This plate fixes an orbiting fan to a wall or ceiling. Take as datum the centre of the seat for the fan's bracket, a 32 mm wide steel strap to be welded on; the wall lies 34 mm behind it. At the centre an M6 lock nut, 10 mm across flats and 7 mm high, projects backward from the strap and must be reached from behind. Four M6 anchors with 18 mm washers hold the plate, and one fitter must be able to hang it. A canopy of 82 mm inside radius covers it and is fixed by two M3 screws, driven inward at 81 mm either side and 14 mm behind the datum. The plate also carries a 38 × 17 mm terminal block on two M3 screws 20 mm apart, two cord clamps with M3 screws 12 mm apart, a 22 × 36 × 12 mm capacitor on one M3 screw, and an M4 earth screw. The load is 245 N at 157 mm from the wall, along it or straight off it. 100,000 a year are needed.

A hat section gives the 34 mm stand-off in one piece, and a progressive die suits the volume. The crown is 48 mm wide over 8 mm outer bends, which leaves a 32 mm flat for the strap. A 20 mm hole in it lets a socket reach the nut.

On a wall the load makes 245 × 157 = 38.5 N m. Over anchors 62 mm apart that pulls about 310 N on each upper bolt. The bolt stands 28.5 mm from the bend, so a 45 mm wide strip of 3 mm foot sees about 130 MPa. S355 carries that well.

The two upper holes are keyholes. Their 19 mm ends pass the washers and their 9 mm slots then drop over the bolts, so the plate hangs while the other two go in. Narrow tabs turn up at both ends to take the canopy's screws. The electrical parts sit on the feet and on the hat's side walls, in tapped holes; the earth screw has a clear hole and a nut.

The part in FreeCAD (millimetres):

```python
"""Ceiling plate. It hangs by its keyholes on two bolts set beforehand, while the other two go in."""

import FreeCAD as App
import Part
from FreeCAD import Vector

M4_HOLE = 4.5
HAT_T, HAT_BEND, HAT_H, HAT_W, CROWN_X, FOOT_X, FOOT_CORNER = 3, 5, 34, 92, 24, 71.5, 12
TAB_X, TAB_W, TAB_TOP, TAB_CORNER, CANOPY_SCREW_Z = 81, 16, -7, 1.5, -14  # the canopy's screws go in from the side
ANCHOR_X = 57.5
ANCHOR_Y = 31
ANCHOR_HOLE = 9
KEYHOLE_D = 19
KEYHOLE_L = 15
NUT_HOLE = 20
BLOCK_X = -49
BLOCK_Y = -3
POLE_PITCH = 10
CLAMP_X = -38.5
CLAMP_Y = 39
CLAMP_PITCH = 12
SIDE_SCREW = (-18, -14)

X, Y, Z = Vector(1, 0, 0), Vector(0, 1, 0), Vector(0, 0, 1)


def corners(x, y):
    return [(i * x / 2, j * y / 2) for i in (1, -1) for j in (1, -1)]


def edges_along(shape, axis):
    return [e for e in shape.Edges if isinstance(e.Curve, Part.Line) and abs(e.Curve.Direction.dot(axis)) > 0.999]


def edges_at(shape, axis, heights):
    return [e for e in edges_along(shape, axis) if min(abs(e.CenterOfMass.z - z) for z in heights) < 0.1]


def block(length, width):
    return Part.makeBox(length, width, HAT_H, Vector(-length / 2, -width / 2, -HAT_H))


def hole(x, y, d):
    return Part.makeCylinder(d / 2, HAT_H, Vector(x, y, -HAT_H))


BLOCK_SCREWS = [(BLOCK_X + side * POLE_PITCH, BLOCK_Y) for side in (1, -1)]
CLAMP_SCREWS = [(CLAMP_X + x, y) for x, y in corners(CLAMP_PITCH, 2 * CLAMP_Y)]

foot_top = HAT_T - HAT_H
half = [
    (CROWN_X, 0),
    (CROWN_X, foot_top),
    (TAB_X - HAT_T, foot_top),
    (TAB_X - HAT_T, TAB_TOP),
    (TAB_X, TAB_TOP),
    (TAB_X, -HAT_H),
    (CROWN_X - HAT_T, -HAT_H),
    (CROWN_X - HAT_T, -HAT_T),
]
profile = [Vector(x, -HAT_W / 2, z) for x, z in half + [(-x, z) for x, z in half[::-1]]]
hat = Part.Face(Part.makePolygon(profile + profile[:1])).extrude(Vector(0, HAT_W, 0))
hat = hat.makeFillet(HAT_BEND, edges_at(hat, Y, (foot_top, -HAT_T)))
hat = hat.makeFillet(HAT_BEND + HAT_T, edges_at(hat, Y, (0, -HAT_H)))

plan = block(2 * FOOT_X, HAT_W)
plan = plan.makeFillet(FOOT_CORNER, edges_along(plan, Z))
plan = plan.fuse(block(2 * TAB_X + 2, TAB_W)).removeSplitter()
plan = plan.makeFillet(
    TAB_CORNER,
    [e for e in edges_along(plan, Z) if abs(e.CenterOfMass.y) < TAB_W and abs(e.CenterOfMass.x) < TAB_X],
)

plate = hat.common(plan).removeSplitter()
plate = plate.makeFillet(TAB_CORNER, edges_at(plate, X, (TAB_TOP,)))

plate = plate.cut(hole(0, 0, NUT_HOLE))
for x in (-ANCHOR_X, ANCHOR_X):
    plate = plate.cut(hole(x, -ANCHOR_Y, ANCHOR_HOLE))
    slot = Part.makeBox(
        ANCHOR_HOLE, KEYHOLE_L, HAT_H, Vector(x - ANCHOR_HOLE / 2, ANCHOR_Y - KEYHOLE_L, -HAT_H)
    )
    keyhole = hole(x, ANCHOR_Y - KEYHOLE_L, KEYHOLE_D).multiFuse([slot, hole(x, ANCHOR_Y, ANCHOR_HOLE)])
    plate = plate.cut(keyhole.removeSplitter())
for x, y in BLOCK_SCREWS + CLAMP_SCREWS:
    plate = plate.cut(hole(x, y, 3))  # M3

tab = TAB_X - HAT_T / 2
for x, y, z, d in [
    (tab, 0, CANOPY_SCREW_Z, 3),  # M3, for canopy and capacitor
    (-tab, 0, CANOPY_SCREW_Z, 3),
    (CROWN_X, *SIDE_SCREW, 3),
    (-CROWN_X, *SIDE_SCREW, M4_HOLE),  # earth
]:
    plate = plate.cut(Part.makeCylinder(d / 2, 3 * HAT_T, Vector(x - 1.5 * HAT_T, y, z), X))

result = plate.removeSplitter()
Part.show(result)
```
